A robot's hollow mast turns in two ball bearings, and we set their preload by the distance between the mast's lower end and the pulley screwed under it. Design the piece that fills this distance.

From the mast axis: the mast's end face is a ring, 82.55 mm inside and 100 mm outside. The pulley's seat is 100.1 mm across. Eight M4 screws on a 91 mm circle, evenly spaced, pass up through the pulley into the mast and clamp the joint with roughly 3 kN each. The nominal gap is 0.46 mm, but it varies from robot to robot, and the fitter measures it. A wider gap means less preload.

The joint passes up to 67 N m from pulley to mast by friction. It runs dry, indoors, and must not settle over the years. One per robot, 200 robots a year.

Since the fitter picks the thickness, the piece should cost little in any thickness. A flat ring laser-cut from 304 shim stock does that: one outline serves every gauge, and the rolled stock brings the accuracy. The nominal one is 0.46 mm. It is passivated, which adds no thickness as a coating would.

The inside matches the mast's bore, 82.55 mm. The outside is 99 mm, so the ring drops into the 100.1 mm seat with 0.55 mm all round and can't ride up on its edge. Eight holes of 4.5 mm let the M4 screws through.

About 2,200 mm² is left to bear. The screws press it with 8 x 3 = 24 kN, or 11 MPa, far too little to make the steel settle. The torque asks for 67 / 0.0455 = 1.5 kN of friction, a sixteenth of the clamping force.

The part in CadQuery (millimetres):

```python
"""Mast shim. Its thickness is picked at assembly: it sets the preload of the mast bearings."""

import cadquery as cq

MAST_D = 100
MAST_BORE = 82.55
MAST_PCD = 91
SHIM_T = 0.46
CLEARANCE = {2.5: 2.9, 3: 3.4, 4: 4.5, 5: 5.5, 6: 6.6, 8: 9}


shim = (
    cq.Workplane("XY")
    .circle(MAST_D / 2 - 0.5)
    .circle(MAST_BORE / 2)
    .polarArray(MAST_PCD / 2, 0, 360, 8)
    .circle(CLEARANCE[4] / 2)
    .extrude(SHIM_T)
)

result = shim
```
